In each joint of a camera gimbal, this part links rotor and stator; in three joints of four it also lets leads through. Datum: the stator's mounting face; z points to the rotor.

- Bearings: two, 6 x 10 x 3 mm, inner rings at z 2.2 to 5.2 and 6.2 to 9.2; one joint in four has only the upper one, without preload; there the part floats in it, and part, cup and link stand 0.2 mm further from the datum. They must slide on.
- Preload: a spring washer, 0.5 mm high when fitted, bears on the lower ring, held by a snap ring for a 6 mm shaft (groove 5.3 x 0.8 mm).
- Rotor cup: bore 7.2 mm, z 9.9 to 11.0, then a recess 8.8 mm wide up to z 11.5. It must not turn on the part.
- Next link: seats on the cup at z 11.5 and is centred by a 7 mm reamed hole.
- Leads: a liner 4.4 mm across is pressed in; the leads twist as the joint turns.
- Loads: 0.06 N m torque; hard landings bend it with 0.9 N m.
- Damp air. 48,000 a year.

Every surface here is round and most are fits, so I turn it from bar. Stainless 303 cuts freely and needs no coating on its seats.

The journal is 5.99 mm and slides through both bearings, so the washer can preload them. Above it a 7.23 mm seat presses into the cup; its shoulder rests on the upper bearing, or stands 0.2 mm off it in the joint without preload. A thin head, 8.6 x 0.5 mm, sinks into the cup's recess and sets the depth.

Beyond it, a 6.97 mm spigot, 0.8 mm long, centres the next link. One part therefore aligns bearings, rotor and link.

The 4.2 mm bore grips the liner and leaves a 0.9 mm wall. The landing load gives 0.9 N m over 16 mm³, or 56 MPa. The snap ring's groove leaves only 0.55 mm, but lies beyond the bearings, where the shaft is not bent. A wide countersink at the spigot's mouth keeps the leads off a sharp edge.

The model, in CadQuery:

```python
"""Gimbal shaft. Hollow for the leads. Its head lies between the cup and the link."""

import cadquery as cq

WAVE_WASHERS = {"rotor": (4.1, 6.4, 0.4, 0.9, 12), "gimbal": (6.1, 7.9, 0.5, 0.9, 10), "blade": (5.1, 8, 0.4, 0.8, 8)}  # bore, outside, fitted and free height, newtons
JOINT_HEIGHT = 11.5
JOINT_BEARING, JOINT_BEARING_Z, JOINT_BORE = (6, 10, 3), (2.2, 6.2), 4.2  # bearings MR106
JOINT_PILOT = (7, 0.8)  # the shaft's spigot, which centres it in a reamed hole of the link

JOURNAL_PLAY = 0.01
JOINT_TUBE_TOP = JOINT_BEARING_Z[1] + JOINT_BEARING[2]
JOINT_CLIP, JOINT_CLIP_Z = (5.3, 0.8), JOINT_BEARING_Z[0] - WAVE_WASHERS["gimbal"][2]  # the snap ring's groove and its upper edge
JOINT_HUB, JOINT_HEAD = 7.2, (8.6, 0.5)  # the shaft's seat in the cup, and its head
JOINT_SHAFT_END = 0.1
JOINT_JOURNAL = (JOINT_BEARING[0] - JOURNAL_PLAY) / 2
JOINT_SHAFT_OUTSIDE = [(JOINT_JOURNAL - 0.3, JOINT_SHAFT_END), (JOINT_JOURNAL, JOINT_SHAFT_END + 0.3), (JOINT_JOURNAL, JOINT_TUBE_TOP), (JOINT_HUB / 2 - 0.1, JOINT_TUBE_TOP), (JOINT_HUB / 2 + 0.015, JOINT_TUBE_TOP + 0.3),
                       (JOINT_HUB / 2 + 0.015, JOINT_HEIGHT - JOINT_HEAD[1]), (JOINT_HEAD[0] / 2, JOINT_HEIGHT - JOINT_HEAD[1]), (JOINT_HEAD[0] / 2, JOINT_HEIGHT)]
JOINT_SHAFT_TOP, SPIGOT = JOINT_HEIGHT + JOINT_PILOT[1], JOINT_PILOT[0] / 2 - 0.015
JOINT_SPIGOT = [(SPIGOT, JOINT_HEIGHT), (SPIGOT, JOINT_SHAFT_TOP - 0.3), (SPIGOT - 0.3, JOINT_SHAFT_TOP)]
JOINT_MOUTH = 0.7  # the countersink that eases the leads round the shaft's end

bore, groove = JOINT_BORE / 2, JOINT_CLIP_Z
shaft = (
    cq.Workplane("XZ")
    .polyline([*JOINT_SHAFT_OUTSIDE, *JOINT_SPIGOT, (bore + JOINT_MOUTH, JOINT_SHAFT_TOP), (bore, JOINT_SHAFT_TOP - JOINT_MOUTH), (bore, JOINT_SHAFT_END)])
    .close()
    .revolve(360, (0, 0, 0), (0, 1, 0))
)
clip = (
    cq.Workplane("XY", origin=(0, 0, groove - JOINT_CLIP[1]))
    .circle(JOINT_HUB)
    .circle(JOINT_CLIP[0] / 2)
    .extrude(JOINT_CLIP[1])
)

result = shaft.cut(clip)
```
